For the throat of a plush dog we want a decorative bow that shows from across a shop, 100,000 a year. It's stitched to a flat, shorn place on the chest, about 56 mm wide and 26 high, and a ribbon 8 mm wide is wound round its middle as the knot, 8.5 mm across inside. Children will tug and chew it, so it should be soft, with no raw edges or loose filling.

Raw edges rule out a folded ribbon, so the bow is a closed pillow: one oblong of 0.5 mm satin, sewn inside out and turned. It needs no filling, because the gathered cloth puffs by itself.

It's 80 mm long and about 28 high, so each wing reaches some 12 mm past the shorn place and its tip stands free. The middle is gathered to a round waist of about 8 mm that fits inside the ribbon, and pleats fan out from there. The wings hang 7 mm below the knot, like a tied bow. The back is flattened to lie on the chest.

The gap through which it's turned lies at the back of one wing, where stitching the bow down closes it. The wing's cloth is some 65 mm round and 0.5 mm thick: 33 mm² before its seam allowances. A gap 10 mm long would open to a hole 20 mm round, or 32 mm², and the wing wouldn't pull through. So the gap is 18 mm long, which opens to 103 mm².

It runs from 9 to 27 mm from the bow's middle, because the shorn place ends at 28: a gap that ran on to 31.7 mm would stay open for its last 3.7 mm, under the free tip. It lies 3.5 mm below the middle of the knot, where the back is flat along the whole gap, so the stitches to the chest can close all of it. At 7 mm below, its inner end would stand some 0.7 mm off the chest.

The model, in CadQuery:

```python
"""Throat bow."""

import math
import cadquery as cq

SATIN = 0.5
THROAT_BOW = (80, 28, 7, 4)  # length, height, droop of the wings, radius of the knot
TURNING_GAP = (9, 27)  # from the bow's middle; the shorn place ends at 28


def ease(t):
    t = min(max(t, 0), 1)
    return t * t * (3 - 2 * t)


def blended(a, b, width):
    """The lesser of two distances, with the crease between them filled."""
    return min(a, b) - max(width - abs(a - b), 0) ** 2 / (4 * width)


def lifted(grid, height):
    """The rings moved outward, square to their surface, by height."""
    last = len(grid) - 1
    ends = {0: (grid[0][0] - grid[last][0]).normalized(), last: (grid[last][0] - grid[0][0]).normalized()}
    way = lambda i, j: ends[i] if i in ends else (grid[i + 1][j] - grid[i - 1][j]).cross(grid[i][(j + 1) % len(grid[i])] - grid[i][j - 1]).normalized()
    return [[p + way(i, j) * height for j, p in enumerate(ring)] for i, ring in enumerate(grid)]


def loops(grid, height):
    """The rings as wires, so far out; each end is gathered to a pinhole."""
    grid = lifted(grid, height)
    middle = lambda ring: sum(ring, cq.Vector()) * (1 / len(ring))

    def gathered(end, beside):
        pole, centre = middle(end), middle(beside)
        way = (beside[0] - centre).cross(beside[len(beside) // 4] - centre).normalized()
        return [[pole + (p - centre - way * (p - centre).dot(way)) * size for p in beside] for size in (0.03, 0.15)]

    grid = [*gathered(*grid[:2]), *grid[1:-1], *gathered(*grid[:-3:-1])[::-1]]
    return [cq.Wire.assembleEdges([arc(ring, k * len(ring) // 4, (k + 1) * len(ring) // 4) for k in range(4)]) for ring in grid]


def arc(ring, first, last):
    at = lambda k: ring[k % len(ring)]
    ways = [(at(k + 1) - at(k - 1)) * 0.7 - (at(k + 2) - at(k - 2)) * 0.1 for k in (first, last)]
    return cq.Edge.makeSpline([at(k) for k in range(first, last + 1)], tangents=ways, parameters=list(range(first, last + 1)), scale=False)


def skin(wires, ruled=False):
    """The sides of a loft, without its flat ends."""
    return [face for face in cq.Solid.makeLoft(wires, ruled).Faces() if face.geomType() != "PLANE"]


def cloth(grid, thickness):
    """Cloth of even thickness about the rings."""
    face, back = loops(grid, thickness / 2), loops(grid, -thickness / 2)
    hems = [hem for k in (0, -1) for hem in skin([face[k], back[k]], True)]
    return cq.Solid.makeSolid(cq.Shell.makeShell([*skin(face), *skin(back), *hems]))


def bow_rings(length, height, droop, knot):
    """A sewn pillow along x that lies on z = 0, gathered to a round waist: two puffed wings, with pleats that fan out from it."""
    grid = []
    for k in range(30):
        x = length / 2 * math.sin(math.radians(-89.5 + 179 * k / 29))
        out = min(max(abs(x) - knot, 0) / (length / 2 - knot), 1)
        spread, close = math.sin(min(out / 0.7, 1) * math.pi / 2) * ease(0.4 + out / 0.2), (1 - out**4) ** 0.5
        high, thick, pleat = (knot + (height / 1.8 - knot) * spread) * close, (knot + 2.2 * ease(out / 0.4)) * close, 1.7 * math.sin(math.pi * out) ** 1.5
        turns = [math.tau * j / 36 for j in range(36)]
        folds = [pleat * max(math.sin(t), 0) ** 2 * (math.cos(2.7 * math.pi * math.cos(t)) - 1) for t in turns]
        heights = [knot + 1.5 * SATIN - 0.8 * spread + thick * math.sin(t) + fold for t, fold in zip(turns, folds)]
        grid.append([cq.Vector(x, high * math.cos(t) - droop * spread, -blended(-z, -SATIN / 2, SATIN)) for t, z in zip(turns, heights)])
    return grid[::-1]


def turning_gap(sizes):
    """Where a bow is turned right side out. It lies at the back, and is stitched down on the coat."""
    _, _, droop, _ = sizes
    start, end = TURNING_GAP
    return cq.Workplane(origin=((start + end) / 2, -droop / 2, 0)).box(end - start, 2, 6 * SATIN)  # at half the droop the back is flat all along it


sizes = THROAT_BOW

result = cq.Workplane(obj=cloth(bow_rings(*sizes), SATIN)).cut(turning_gap(sizes), clean=False)
```
